Closes the lower end of a gantry's vertical axis; 200 a year. Datum: the body's end face, back and centreline, in mm.

- Body: 64 wide, 54.5 deep, 49 wide inside. M3 threads 28 off centre, 4.5 and 50 from the back; two 4 mm pins 18 off centre, 4.5 from the back, standing out 4.
- Screw, 39 from the back: a 15 x 5 bearing sits 0 to 5 above the end face and must slide endwise. Shaft end 2 below; circlip swings 11.
- Two 12 mm buffers, 8 high with M4 studs, 16.5 off centre beside the screw, stop a block 13 above the end face. Peak 2,040 N.
- That block reaches 54 from the back; the tool's hood comes down to 19.
- Behind the screw, a guide rail reaches 16 from the back and starts 2 above the end face; its guide block reaches 22 and comes down to 7, or 3 with the buffers squeezed.
- Front cover: 58.5 to 63.5 from the back. Its tongue, 40.8 wide, ends 10 above the end face and must be held without rattle.
- Work passes 11 below.

Bearing, pins and cover must agree in position, so the cap is milled from 6061-T6 plate, with the bearing seat and dowel holes cut in one set-up.

The flange is 4 mm thick, well clear of the work below. A boss 5 mm high enters the body and carries the buffers, which puts their tops at 13 mm. Their M4 threads go through 9 mm of metal.

The 15 mm seat is 6.1 mm deep for a 5 mm bearing, so the bearing can move 1.1 mm as the screw warms. A 12 mm relief below clears the circlip and leaves the shaft end the same 1.1 mm.

The buffers stand nearer the front screws, which take about 76% of the peak: 2,040 × 0.76 / 2 = 775 N for each M3. Their heads are countersunk flush.

A lip in front rises to 15 mm, starting 55 mm from the back so that the moving block passes. Its slot, 5.3 mm deep, takes the cover's tongue. An M3 set screw from the side presses the tongue against the slot's flared end.

CAD program (CadQuery, mm):

```python
"""Bottom cap."""

import math
import cadquery as cq

CLEARANCE = {3: 3.4}
SUNK_HEAD = {3: 6.72}  # ISO 10642: head
SLIDING = 4.02


def pairs(*points):
    return [(side * x, y) for x, y in points for side in (-1, 1)]


def both_sides(half):
    """A symmetric outline from its right half; a corner is (x, y) or (x, y, radius)."""
    return [*half, *[(-x, *rest) for x, *rest in reversed(half)]]


LEAD_IN = 0.5
Z_HALF, Z_WALL_TOP, Z_SCREW = 32, 54.5, 39
BUFFER_STUD = 4
Z_PORTS, Z_DOWELS = pairs((28, 4.5), (28, 50)), pairs((18, 4.5))
COVER_HALF, COVER_BACK, COVER_FRONT, COVER_TONGUE, COVER_PLAY = 29, 58.5, 63.5, 20.4, 0.1
LIP_L, LIP_BACK, TONGUE_L = 10, 55, 5  # the lip takes the cover's tongue
SLOT_BACK, SLOT_FRONT = COVER_BACK - COVER_PLAY, COVER_FRONT + COVER_PLAY
COVER_SLOT = [(23, SLOT_BACK, 2), (23, SLOT_FRONT, 2), (-14, SLOT_FRONT), (-COVER_TONGUE, SLOT_FRONT + 1.1, 1.6),
              (-COVER_TONGUE, SLOT_BACK - 2.6, 1.6), (-15, SLOT_BACK)]  # a set screw pushes the tongue against its flared end
COVER_SLOT_DEPTH = TONGUE_L + 0.3
COVER_SET_SCREW, SET_SCREW_INSET = (COVER_BACK + COVER_FRONT) / 2, 3.5
BEARING_D = 15
BOSS_HALF = 24.2
Z_BUFFERS = pairs((16.5, Z_SCREW))
FLANGE, BOSS_L, BOSS_BACK, LIP, SLOPE, EDGE = 4, 5, 27, 66.5, 30, 2
PLAY, RELIEF, RELIEF_DEPTH = 1.1, 12, 3.1
FOOT_TOP = BOSS_L + LIP_L
FOOT_OUTLINE = both_sides([(Z_HALF, 0, 1), (Z_HALF, Z_WALL_TOP, 1), (COVER_HALF, Z_WALL_TOP + 3, 3.5), (COVER_HALF, LIP, 1)])
FOOT_BOSS = both_sides([(BOSS_HALF, BOSS_BACK, 3), (BOSS_HALF, LIP_BACK, 3.5), (COVER_HALF, LIP_BACK), (COVER_HALF, LIP, 1)])
FOOT_LIP = both_sides([(COVER_HALF, LIP_BACK), (COVER_HALF, LIP, 1)])


def layer(corners, z0, z1):
    """A plate from z0 to z1, from corners (x, y) or (x, y, radius)."""
    plate = cq.Workplane("XY", origin=(0, 0, z0)).polyline([c[:2] for c in corners]).close().extrude(z1 - z0)
    for x, y, *radius in corners:
        if radius:
            corner = cq.selectors.NearestToPointSelector((x, y, (z0 + z1) / 2))
            plate = plate.edges(corner).fillet(radius[0])
    return plate


def length_of(section):
    """A bar across the full width, from its (y, z) section."""
    return cq.Workplane("YZ").polyline(section).close().extrude(Z_HALF, both=True)


cap = (
    layer(FOOT_OUTLINE, -FLANGE, 0)
    .union(layer(FOOT_BOSS, 0, BOSS_L))
    .union(layer(FOOT_LIP, BOSS_L, FOOT_TOP))
)

slope_rise = (LIP - Z_WALL_TOP) * math.tan(math.radians(SLOPE))
cap = cap.cut(length_of([(Z_WALL_TOP, -FLANGE), (LIP, -FLANGE), (LIP, slope_rise - FLANGE)]))
cap = cap.cut(length_of([(LIP - EDGE, FOOT_TOP), (LIP, FOOT_TOP - EDGE), (LIP, FOOT_TOP)]))
cap = cap.cut(layer(COVER_SLOT, FOOT_TOP - COVER_SLOT_DEPTH, FOOT_TOP))

# A bore that opens upward, with its lead-in; deeper than the bearing, which floats
seat = (
    cq.Workplane("XZ", origin=(0, Z_SCREW, 0))
    .polyline([
        (0, -RELIEF_DEPTH),
        (RELIEF / 2, -RELIEF_DEPTH),
        (RELIEF / 2, -PLAY),
        (BEARING_D / 2, -PLAY),
        (BEARING_D / 2, BOSS_L - LEAD_IN),
        (BEARING_D / 2 + LEAD_IN, BOSS_L),
        (0, BOSS_L),
    ])
    .close()
    .revolve(360, (0, 0), (0, 1))
)
cap = cap.cut(seat)

# body screws, sunk into the underside, where the local y axis points to -Y
cap = (
    cap.faces("<Z").workplane(origin=(0, 0, 0))
    .pushPoints([(x, -y) for x, y in Z_PORTS])
    .cskHole(CLEARANCE[3], SUNK_HEAD[3], 90, depth=FLANGE)
)

# dowels
cap = cap.cut(cq.Workplane("XY").pushPoints(Z_DOWELS).circle(SLIDING / 2).extrude(-FLANGE))

# buffers
cap = cap.cut(
    cq.Workplane("XY", origin=(0, 0, BOSS_L))
    .pushPoints(Z_BUFFERS)
    .circle(BUFFER_STUD / 2)
    .extrude(-(FLANGE + BOSS_L))
)

# cover
cap = cap.cut(
    cq.Workplane("YZ", origin=(COVER_HALF, COVER_SET_SCREW, FOOT_TOP - SET_SCREW_INSET))
    .circle(3 / 2)
    .extrude(-7)
)

result = cap
```
